This plate closes a robot's welded pedestal and carries the whole turning arm. It rests on a frame of 80 mm wide rails, 736 × 666 mm outside. From the turning axis, a 400 mm square drive flange sits on top, held by eight M16 screws at x ±165, y ±55 and ±165, which reach 20 mm below it, and located by two 12 mm dowels at x ±165, y −110. Under that flange hangs a motor plate that must pass down from above: a circle of radius 128 on the axis, blended into two of radius 30 at x ±78, y 156. An emergency stop tilts the flange with 7,000 N m; the drive twists it with 2,350. We build 120 a year, for indoor use.

Both the thread length and the tilt point to thick plate. At 20 mm each M16 has 1.25 diameters of thread. Tilted fore and aft, the outermost screws take 7,000 × 0.165/0.121 = 9.5 kN each, where 0.121 m² is the sum of all eight distances squared. That is little for an M16.

The plate is laser-cut from S235 to the frame's full 736 × 666, so it can be welded to all four rails. Its opening follows the motor plate with 5 mm to spare all round. That lets the drive be lowered in as one unit, yet leaves about 30 mm of metal beside the nearest threads. A round hole large enough for the same motor plate would cut into the screws' places.

Threads and dowel holes are made after welding, since the heat would pull them out of position. There is also a 60 mm hole for a blanking plug, outside the flange.

CAD program (build123d, mm):

```python
"""Top plate."""

import math
from build123d import *

DOWEL_D = 12
PITCH = {3: 0.5, 4: 0.7, 5: 0.8, 6: 1, 8: 1.25, 10: 1.5, 12: 1.75, 16: 2, 20: 2.5}
TAP_DRILL = {3: 2.5, 4: 3.3, 5: 4.2, 6: 5, 8: 6.8, 10: 8.5, 12: 10.2, 16: 14, 20: 17.5}


def mirrored(*points):
    return [(sx * x, sy * y) for x, y in points for sx in (1, -1)[:2 if x else 1] for sy in (1, -1)[:2 if y else 1]]


PEDESTAL_W = 740
PEDESTAL_L = 670
SKIN_T = 2
FRAME_W, FRAME_L = PEDESTAL_W - 2 * SKIN_T, PEDESTAL_L - 2 * SKIN_T
TOP_T = 20
TOP_PLUG_D, TOP_PLUG_AT = 60, (115, 235)
FLANGE_BOLTS = mirrored((165, 165), (165, 55))
FLANGE_DOWELS = [(165, -110), (-165, -110)]
MOTOR_PLATE_R = 128
MOTOR_PLATE_END = 186
DOWN = (Align.CENTER, Align.CENTER, Align.MAX)


def filled(edges):
    face = Face(Wire(edges))
    return face if face.normal_at().Z > 0 else -face


def tangent(a, b):
    """The direction, in radians, of the normal where a belt runs from circle a to circle b."""
    dx, dy = b[0] - a[0], b[1] - a[1]
    return math.atan2(dy, dx) - math.acos(max(-1, min(1, (a[2] - b[2]) / math.hypot(dx, dy))))


def on(circle, angle):
    return Vector(circle[0] + circle[2] * math.cos(angle), circle[1] + circle[2] * math.sin(angle))


def belt(circles):
    """A face inside a belt that runs anticlockwise round circles (x, y, r); a negative r is a hollow."""
    edges = []
    for before, circle, after in zip(circles[-1:] + circles, circles, circles[1:] + circles[:1]):
        start, end = tangent(before, circle), tangent(circle, after)
        sweep = (end - start) % math.tau if circle[2] > 0 else -((start - end) % math.tau)
        if circle[2]:
            edges.append(Edge.make_three_point_arc(on(circle, start), on(circle, start + sweep / 2), on(circle, end)))
        if (on(after, end) - on(circle, end)).length > 1e-3:
            edges.append(Edge.make_line(on(circle, end), on(after, end)))
    return filled(edges)


def top(z):
    return Plane.XY.offset(z)


def holes(face, points, d, depth=None):
    """Holes into a face; on a face that looks down, points are still the piece's x and y."""
    with Locations(face), Locations(*[(x, -y if face.z_dir.Z < -0.5 else y) for x, y in points]):
        if depth:
            Cylinder(d / 2, depth, align=DOWN, mode=Mode.SUBTRACT)
        else:
            Hole(d / 2)


def tapped(face, points, m, depth=None):
    holes(face, points, m, depth)
    if depth:
        holes(face, points, TAP_DRILL[m], depth + 3 * PITCH[m])


def motor_plate_outline(room=0):
    r = MOTOR_PLATE_R + room
    return belt([(0, 0, r), *[(s * (MOTOR_PLATE_R - 50), MOTOR_PLATE_END - 30, 30 + room) for s in (1, -1)]])


with BuildPart() as plate:
    with BuildSketch():
        RectangleRounded(FRAME_W, FRAME_L, 4)
        add(motor_plate_outline(room=5), mode=Mode.SUBTRACT)
    extrude(amount=TOP_T)
    tapped(top(TOP_T), FLANGE_BOLTS, 16)
    holes(top(TOP_T), FLANGE_DOWELS, DOWEL_D)
    holes(top(TOP_T), [TOP_PLUG_AT], TOP_PLUG_D)

result = plate.part
```
